The outside of a soft robotic fish's nose is poured in clear silicone gel. The nose is up to 38 mm thick, but our workshop can pour only about 30 mm at once, so a first piece must fill the middle.

Measured from the nose tip (X) and the centre line (Z):

1. Outer skin, half height × half width: 9.1 × 6.8 at X 10, 20.3 × 15 at X 30, 28.1 × 20.7 at X 50.
2. Behind it stands a flat lid at X 64.3, 26 wide, from Z -16.2 to 13.9. The piece rests on this lid.
3. A 5 mm lamp stands on the lid's top edge at X 67.5, up to Z 22.5, and must stay visible.
4. Leads loop ahead of the lid, from X 49 back and below Z -1.
5. The second pour closes over the piece without a visible line, and is nowhere thinner than 0.5 mm.
6. The piece must stay centred during that pour.
7. Five are needed a year.

Only the same clear silicone gel disappears inside the second pour, so the core is moulded from it, in a two-part mould. It holds no electronics and can be cured hot.

It is 18 mm wide and about 35 high at its fullest. At X 40 this leaves 9 mm for the second pour at each flank and 7 mm above, well inside the limit.

The tip starts at X 3 and stays 2 to 3 mm under the skin over the first 10 mm. This gap does not centre it: the tip could stray 2 mm, touch the outer mould and leave no second pour there. At the other end the core steps over the lid's top edge and is notched round the lamp, which locates it there but does not hold it on. It is therefore tacked on the lid with a brush of fresh gel, which cures before the pour. The soft core still droops until the second pour covers it. That gel is as dense as the core and lets it return to its own shape, centred, provided that the tip is wetted with fresh gel first and the pour is slow. Nothing else holds the tip.

Behind X 48 everything below Z 1 is cut away, with a 3 mm corner radius. The leads loop freely in that bay, and the second pour fills it, 16 mm long.

CAD program (CadQuery, mm):

```python
"""Nose core."""

import math
import cadquery as cq

NOSE = [  # station, top, bottom, half width of that first pour
    (3, 1, -1, 0.8), (5, 3.2, -3.2, 2), (10, 6.7, -6.7, 4.6), (20, 12.5, -12.5, 8), (30, 15.8, -15.8, 9), (40, 17.6, -17, 9), (50, 18.6, -17, 9), (67, 19, -17, 9)]
NOSE_BAY_X, NOSE_BAY_Z, NOSE_BAY_R = 48, 1, 3  # cut away behind and under these, where the leads loop
HOOD_W = 48
BLOCK_W = 26  # width of the lid
BLOCK_FRONT = 68.5
BLOCK_BOTTOM = -16.2
LAMP_Z = 13.9
BOARD_T = 0.8
PIN_PITCH = 2.54
LID_ROOM = 2.3
LID_WALL = 1.1
BOARD_X = BLOCK_FRONT - BOARD_T  # front face of the circuit board under the lid
LID_X = BOARD_X - LID_ROOM - LID_WALL
LED_D, LED_FLANGE_D, LED_H, LED_LEG, LED_LEG_L = 5, 5.8, 8.6, 0.5, 4


def resampled(rows, count):
    """Rows at even steps along a smooth curve that never overshoots the given ones."""
    steps = [math.dist(a[:2], b[:2]) for a, b in zip(rows, rows[1:])]
    rates = [[(v - u) / h for u, v in zip(a, b)] for a, b, h in zip(rows, rows[1:], steps)]
    slopes = [rates[0], *([2 * p * q / (p + q) if p * q > 0 else 0 for p, q in zip(a, b)] for a, b in zip(rates, rates[1:])), rates[-1]]
    out = []
    for i in range(count):
        s, k = i * sum(steps) / (count - 1), 0
        while k < len(steps) - 1 and s > steps[k]:
            s, k = s - steps[k], k + 1
        t, h = s / steps[k], steps[k]
        out.append([(1 + 2 * t) * (1 - t) ** 2 * a + t * (1 - t) ** 2 * h * p + t * t * (3 - 2 * t) * b + t * t * (t - 1) * h * q
                    for a, b, p, q in zip(rows[k], rows[k + 1], slopes[k], slopes[k + 1])])
    return out


def oval(point, count=16):
    """A closed section through point(cos, sin)."""
    turns = [math.tau * (k + 1.5) / count for k in range(count)]
    points = [cq.Vector(*point(math.cos(t), math.sin(t))) for t in turns]
    return cq.Wire.assembleEdges([cq.Edge.makeSpline(points, periodic=True, parameters=list(range(count + 1)))])


def pebble(rows, count=28):
    """A smooth solid through oval sections (station, top, bottom, left, right)."""
    return cq.Solid.makeLoft([oval(lambda c, s: (x, (left + right + (right - left) * c) / 2, (top + bottom + (top - bottom) * s) / 2))
                              for x, top, bottom, left, right in resampled(rows, count)])


def slab(x0, x1, width, z0, z1):
    """A block between two stations and two heights, centred on the middle plane."""
    return cq.Workplane("XY", origin=((x0 + x1) / 2, 0, (z0 + z1) / 2)).box(x1 - x0, width, z1 - z0)


def lid_outline():
    return (
        slab(LID_X, BLOCK_FRONT, BLOCK_W, BLOCK_BOTTOM, LAMP_Z)
        .edges("|X").fillet(1.5)
        .faces("<X").edges().chamfer(0.6)
    )


LAMP_AT = (BOARD_X - LED_LEG / 2, 0, LAMP_Z)


def make_nose_core():
    """The first pour of the nose. It stands on the lid, stepped over its top edge and notched round the lamp; its tip stands clear of the outer mould."""
    bay = (
        slab(NOSE_BAY_X, NOSE_BAY_X + HOOD_W, HOOD_W, NOSE_BAY_Z - HOOD_W, NOSE_BAY_Z)
        .edges("|Y").fillet(NOSE_BAY_R)
    )
    return (
        cq.Workplane(obj=pebble([(x, top, bottom, -half, half) for x, top, bottom, half in NOSE]))
        .cut(bay)
        .cut(lid_outline())
        .cut(make_lamp().translate(LAMP_AT))
    )


def make_lamp():
    flange = cq.Workplane("XY").circle(LED_FLANGE_D / 2).extrude(1)
    legs = cq.Workplane("XY").rarray(1, PIN_PITCH, 1, 2).rect(LED_LEG, LED_LEG).extrude(-LED_LEG_L)
    return (
        cq.Workplane("XY").circle(LED_D / 2).extrude(LED_H)
        .faces(">Z").edges().fillet(LED_D / 2 - 0.15)
        .union(flange)
        .union(legs)
    )


result = make_nose_core()
```
